The hollow body of a flat vacuum gripper (x from the hose end, y from mid-width, z from the suction face) is clamped up to x=100 and takes 278 N across its face at x=357.5; air at 95% vacuum passes from four 90 mm zones starting at x=177.5 to 14.1×6.6 mm cover spigots at y=±10.35 and ±27.55, z=9.4. Between covers at x=12.5 and 545.5, held by 4.2 mm tapping screws at y=±56, z=8, a 116×2 mm panel lies flush at z=0 on 3 mm rubber (sides 5 wide at y=±44.5, zone ends 12 wide) squeezed to 2, with M3 screws at y=±51 (x=27.5, 102.5 and 2 past each zone end) and, through 5.9×3 mm sleeves, mid-width at zone ends. The back takes M6 hammer nuts (16×7.7, foot 4.5) at y=±45, the edges M5 square nuts (8×2.7) at z=6 and an M3 earthing screw at x=50; 300 yearly.

Long channels and nut slots of constant section call for an extrusion; 6063-T6 suits the thin walls. The section is 130 × 16 mm: panel recess 2 mm, chamber 2, channel floor 1.8, channels 7.2 and back wall 3.

The channels are 14.7 mm wide, which gives the spigots 0.3 mm of play all round. A 6 mm web in the middle takes the central M3 threads. Two 2.4 mm ribs carry the panel against the vacuum.

Milling adds what varies along the length. The ribs are cut at zone ends for the cross seals, and once in each zone for the air. One 24 × 8 mm window joins each zone to its own channel. Seats 1 mm deep hold the sleeves.

The screw channels have a 3.3 mm core, in which tapping screws cut their thread. With a modulus of about 2,030 mm³, the 278 N gives 278 × 257.5 / 2,030 = 35 MPa, well below yield.

CAD program (build123d, mm):

```python
"""Body profile."""

from build123d import *

LENGTH = 550
WIDTH = 130
THICK = 16
EDGE_R, LIP_R = 4, 1.5  # the long edges of the back, and of the suction side
PORT_COVER_T, BLIND_COVER_T = 12.5, 4.5
PROFILE_X0, PROFILE_X1 = PORT_COVER_T, LENGTH - BLIND_COVER_T
PROFILE_L = PROFILE_X1 - PROFILE_X0
WALL = 1.8
DIE_R = 0.4  # least corner of the extrusion
NUT_L, NUT_W, NUT_FOOT_H, NUT_PLAY = 16, 7.7, 4.5, 0.5  # two corners are round, two stop it; its neck, 1.5 high, stays below the back
BACK_SLOT_Y, BACK_MOUTH = 45, NUT_W + NUT_PLAY
BACK_ROOM_W, BACK_ROOM_H = NUT_L + NUT_PLAY, NUT_FOOT_H + NUT_PLAY
BACK_FLOOR_Z = THICK - WALL - BACK_ROOM_H
TIP_ROOM_W, TIP_ROOM_H = 6.6, 3  # a groove in the floor, so that an M6 screw may reach 5.5 to 9 into the slot
SIDE_SLOT_Z, SIDE_MOUTH = 6, 5.5
SIDE_ROOM_W, SIDE_ROOM_H = 8.3, 3  # for M5 square nuts DIN 562 (8 x 2.7), which slide in with the blind cover off
SIDE_FLOOR_Y = WIDTH / 2 - WALL - SIDE_ROOM_H
ZONES, ZONE_L, ZONE_X0 = 4, 90, 177.5
BORDERS = [ZONE_X0 + k * ZONE_L for k in range(ZONES + 1)]
ZONE_MIDDLES = [x + ZONE_L / 2 for x in BORDERS[:-1]]
PANEL_W, PANEL_T, PANEL_PLAY = 116, 2, 0.5
CHAMBER_W, CHAMBER_H = 94, 2
CHAMBER_Z = PANEL_T + CHAMBER_H
RIB_W = 2.4  # two ribs carry the panel under vacuum
SEPARATOR_W = 12
RIB_GAP = SEPARATOR_W + 0.4  # the ribs are cut to guide each separator, and once in each zone for the air
SEAT_D, SEAT_DEPTH = 6, 1  # each sleeve stands in a seat of the profile, in line with its screw
M3 = 3
M3_PITCH = 0.5
SIDE_SCREW_Y, PASSIVE_SCREW_XS = 51, [27.5, 102.5]
SIDE_SCREW_SHIFT = 2
SIDE_SCREWS = [(x, s * SIDE_SCREW_Y) for x in PASSIVE_SCREW_XS + [x + SIDE_SCREW_SHIFT for x in BORDERS] for s in (-1, 1)]
MIDDLE_SCREWS = [(x, 0) for x in BORDERS]
MIDDLE_THREAD_Z, MIDDLE_DRILL_Z = 11, 12.5
LEAD_IN = 0.3
SPINE_W = 6  # the middle web, which takes the middle screws
BACK_WALL, WEB = 3, 2.5  # their ends are the cover seals' lands: toward the back, and between two zones
CHANNEL_Z0, CHANNEL_Z1, CHANNEL_R = CHAMBER_Z + WALL, THICK - BACK_WALL, 1.5
CHANNEL_W, CHANNEL_H, CHANNEL_Z = 14.7, CHANNEL_Z1 - CHANNEL_Z0, (CHANNEL_Z0 + CHANNEL_Z1) / 2
WEB_Y = SPINE_W / 2 + CHANNEL_W + WEB / 2
CHANNEL_YS = [s * WEB_Y + side * (WEB + CHANNEL_W) / 2 for s in (-1, 1) for side in (-1, 1)]
CHANNELS = [(y, CHANNEL_Z) for y in CHANNEL_YS]
WINDOW_L, WINDOW_W = 24, 8
WINDOWS = list(zip(ZONE_MIDDLES, CHANNEL_YS))
COVER_SCREW_Y, COVER_SCREW_Z = 56, 8
ST_CORE = 3.3
SLIT_W, SLIT_L, SLIT_ANGLE = ST_CORE / 2, 4.5, 35  # each screw channel opens into a corner of the back slot
EARTH_X = 50
EARTH_SEAT_D = 7.5
EARTH_THREAD_L = SIDE_FLOOR_Y - COVER_SCREW_Y
UP, DOWN = (Align.CENTER, Align.MIN), (Align.CENTER, Align.MAX)
ON, UNDER = (Align.CENTER, Align.CENTER, Align.MIN), (Align.CENTER, Align.CENTER, Align.MAX)


def blade_outline(back_r):
    """The blade seen from its end: nearly square on the suction side, round on the back."""
    with BuildSketch() as outline:
        Rectangle(WIDTH, THICK, align=UP)
        fillet(outline.vertices().group_by(Axis.Y)[-1], back_r)
        fillet(outline.vertices().group_by(Axis.Y)[0], LIP_R)
    return outline.sketch


def corners(sketch):
    """The vertices of a sketch at which two edges meet at an angle."""
    ends = [(edge @ t, edge % t) for edge in sketch.edges() for t in (0, 1)]
    ways = lambda vertex: [way for point, way in ends if (point - Vector(vertex)).length < 1e-4]
    return [vertex for vertex in sketch.vertices() if abs(Vector.dot(*ways(vertex))) < 0.99]


def profile_section():
    """The extrusion die's opening."""
    with BuildSketch() as section:
        add(blade_outline(EDGE_R))
        # rebate for the panel, and the chamber behind it with its two ribs
        Rectangle(PANEL_W + 2 * PANEL_PLAY, PANEL_T, align=UP, mode=Mode.SUBTRACT)
        Rectangle(CHAMBER_W, CHAMBER_Z, align=UP, mode=Mode.SUBTRACT)
        with Locations((-WEB_Y, PANEL_T), (WEB_Y, PANEL_T)):
            Rectangle(RIB_W, CHAMBER_H, align=UP)
        # vacuum channels
        with Locations(*CHANNELS):
            RectangleRounded(CHANNEL_W, CHANNEL_H, CHANNEL_R, mode=Mode.SUBTRACT)
        for s in (-1, 1):
            # back T-slot
            with Locations((s * BACK_SLOT_Y, THICK - WALL)):
                Rectangle(BACK_MOUTH, WALL, align=UP, mode=Mode.SUBTRACT)
                Rectangle(BACK_ROOM_W, BACK_ROOM_H, align=DOWN, mode=Mode.SUBTRACT)
                Rectangle(TIP_ROOM_W, BACK_ROOM_H + TIP_ROOM_H, align=DOWN, mode=Mode.SUBTRACT)
            # side T-slot
            with Locations(Location((s * (WIDTH / 2 - WALL), SIDE_SLOT_Z), -s * 90)):
                Rectangle(SIDE_MOUTH, WALL, align=UP, mode=Mode.SUBTRACT)
                Rectangle(SIDE_ROOM_W, SIDE_ROOM_H, align=DOWN, mode=Mode.SUBTRACT)
            # screw channel, open over 60 degrees toward the back slot
            with Locations(Location((s * COVER_SCREW_Y, COVER_SCREW_Z), s * (90 - SLIT_ANGLE))):
                Circle(ST_CORE / 2, mode=Mode.SUBTRACT)
                Rectangle(SLIT_W, SLIT_L, align=UP, mode=Mode.SUBTRACT)
        fillet(corners(section), DIE_R)
    return section.sketch


with BuildPart() as profile:
    with BuildSketch(Plane.YZ.offset(PROFILE_X0)):
        add(profile_section())
    extrude(amount=PROFILE_L)
    # gaps in the ribs
    with Locations(*[(x, 0, CHAMBER_Z) for x in BORDERS + ZONE_MIDDLES]):
        Box(RIB_GAP, 2 * (WEB_Y + RIB_W), CHAMBER_Z, align=UNDER, mode=Mode.SUBTRACT)
    # one window from each zone into its channel
    with BuildSketch(Plane.XY.offset(CHAMBER_Z)):
        with Locations(*WINDOWS):
            SlotOverall(WINDOW_L, WINDOW_W)
    extrude(amount=WALL, mode=Mode.SUBTRACT)
    # M3 for the panel: through at the sides, under the back slots' lips; blind in the middle web, under the sleeves' seats
    with Locations(*[Plane((x, y, PANEL_T), z_dir=(0, 0, -1)) for x, y in SIDE_SCREWS]):
        CounterSinkHole(M3 / 2, M3 / 2 + LEAD_IN, BACK_FLOOR_Z - PANEL_T, 90)
    with Locations(*[Plane((x, y, CHAMBER_Z + SEAT_DEPTH), z_dir=(0, 0, -1)) for x, y in MIDDLE_SCREWS]):
        Cylinder(SEAT_D / 2, SEAT_DEPTH, align=ON, mode=Mode.SUBTRACT)
        CounterSinkHole(M3 / 2, M3 / 2 + LEAD_IN, MIDDLE_THREAD_Z - CHAMBER_Z - SEAT_DEPTH, 90)
        Hole((M3 - M3_PITCH) / 2, MIDDLE_DRILL_Z - CHAMBER_Z - SEAT_DEPTH)
    # earthing point: a seat level with the slot's floor, and M3 through into the screw channel
    with Locations(Plane((EARTH_X, SIDE_FLOOR_Y, COVER_SCREW_Z), z_dir=(0, 1, 0))):
        Cylinder(EARTH_SEAT_D / 2, WIDTH / 2 - SIDE_FLOOR_Y, align=ON, mode=Mode.SUBTRACT)
        CounterSinkHole(M3 / 2, M3 / 2 + LEAD_IN, EARTH_THREAD_L, 90)

result = profile.part
```
